Short posts stand round the deck of a boarding lift. The four at its ends carry the hinges of two folding guards; a fifth stands alone at the side.

Heights are from the top of the tread.
- The deck's frame, of welded aluminium, offers upright faces between 62 and 6 mm below. At one end they lie only between 54 and 14 mm below, but there the 6 mm tread's edge also touches the posts.
- Guard hinges sit 81 mm up at one end and 163 mm up at the other. Each needs a flat upright face about 40 mm wide.
- At the end with the lower hinges, a rail is welded between the two posts, 163 mm up: a 30 mm tube with a 20 mm bore. The posts close its ends, so its air needs a way out during welding.
- A person may push a raised guard fore-and-aft with 500 N, 1,160 mm up, at either corner. Two posts carry each guard.
- The deck is lifted with each rider, so weight counts.
- Ten a year.

Hinges and deck frame both want flat faces to weld to, so the post is a square tube: 40 x 40 x 3 in 6061, which welds to the aluminium deck. It is sawn to 255 mm. That covers the frame's full depth, with 10 mm to spare below, and ends 183 mm above the tread, past the higher hinge's centre.

The push gives 500 N × 1,160 mm = 580 N m at the tread. The tube's section modulus is 5,099 mm³, so two posts that share evenly see 57 MPa. A push at a corner loads the nearer post more, and one alone would see 114 MPa. Tube welded in T6 yields at about 115 MPa beside the weld, which leaves no margin. So the guard must be stiff enough to share the load, and the tube must be bought in T4, welded, and only then aged to T6 with the deck. It then bears about 170 MPa, 1.5 times what one post alone would see.

A 10 mm hole goes through one wall, 22 mm from each end. It lies in the middle of a side wall, where a fore-and-aft push hardly stresses the tube. On one of the rail's two posts this wall faces the rail, and the upper hole lets the rail's air out through the post. With a hole near each end, the post fits either way up.

The model, in CadQuery:

```python
"""Rail post, lying along x about its middle. It stands with +x up, the top of the tread at x = -55.5, and z fore and aft."""

import cadquery as cq

SIDES = (-1, 1)
SQUARE = (40, 40, 3)
RAIL_POST_L = 255

width, height, wall = SQUARE

post = (
    cq.Workplane("YZ")
    .rect(width, height)
    .rect(width - 2 * wall, height - 2 * wall)
    .extrude(RAIL_POST_L / 2, both=True)
    .copyWorkplane(cq.Workplane("XZ", origin=(0, -width / 2, 0)))
    .pushPoints([(s * (RAIL_POST_L / 2 - 22), 0) for s in SIDES])
    .hole(2 * 5, wall)
)

result = post
```
